A handrail runs round the load deck of a mobile robot. Four of these parts hold it up, 240 a year.

Datum: centre of the top face of a steel foot, 28 x 70 x 4, screwed to the deck.
- The foot has a 6.6 hole at its centre, which may serve as a vent, and screws 24 either side of it. Their heads, 10.5 across, must stay reachable from above.
- A horizontal arm leads outward to the rail. It is round steel tube, 22 x 2, with its axis 51.4 above the foot, and its inner end is cut at 45 degrees.
- The rail is also the push handle for a dead robot. Take 300 N sideways at the arm's height, all on one support.
- The corner is in plain sight and gets touched: no sharp edges, no open tube ends.

The arm arrives as 22 x 2 tube with a 45 degree end, so the neatest partner is the same tube with the same mitre. The two ellipses match all round, the weld can be dressed smooth, and no tube end stays open.

From the foot to the arm's axis is 51.4 mm. The mitre makes the long side 62.4 mm and the short side 40.4 mm. The other end is cut square and stands on the foot, over the vent hole, so the weld gases can escape. With 11 mm of radius it stays about 8 mm clear of the screw heads.

Strength is easy: 300 N x 51.4 mm = 15.4 N m on a section modulus of 577 mm3 gives 27 MPa in S235. Two saw cuts make the piece; bending post and arm from one tube would need a radius that this short height hardly allows.

The part in CadQuery (millimetres):

```python
"""Rail post, drawn lying along +x. The origin is where its axis meets the arm's, in the mitre; the square end, which stands on the foot, is at x = 51.4.
The long side, toward -y, faces away from the rail."""

import cadquery as cq

SHOULDER_Z = 410
LID_T, DISH_DEPTH = 2.6, 8  # the plastic cover between deck and foot: its wall, as drawn from 3 mm sheet, and the depth of its dish
RAIL_D = 22
RAIL_WALL = 2
RAIL_Z = 477
FOOT_T = 4
DECK_Z = SHOULDER_Z + 1
RIM_Z = DECK_Z + DISH_DEPTH + LID_T
length = RAIL_Z - RIM_Z - FOOT_T

tube = (
    cq.Workplane("YZ")
    .workplane(offset=-RAIL_D)
    .circle(RAIL_D / 2)
    .circle(RAIL_D / 2 - RAIL_WALL)
    .extrude(length + RAIL_D)
)
mitre = (
    cq.Workplane("XY")
    .polyline([(-2 * RAIL_D, -2 * RAIL_D), (2 * RAIL_D, 2 * RAIL_D), (-2 * RAIL_D, 2 * RAIL_D)])
    .close()
    .extrude(RAIL_D, both=True)
)

result = tube.cut(mitre)
```
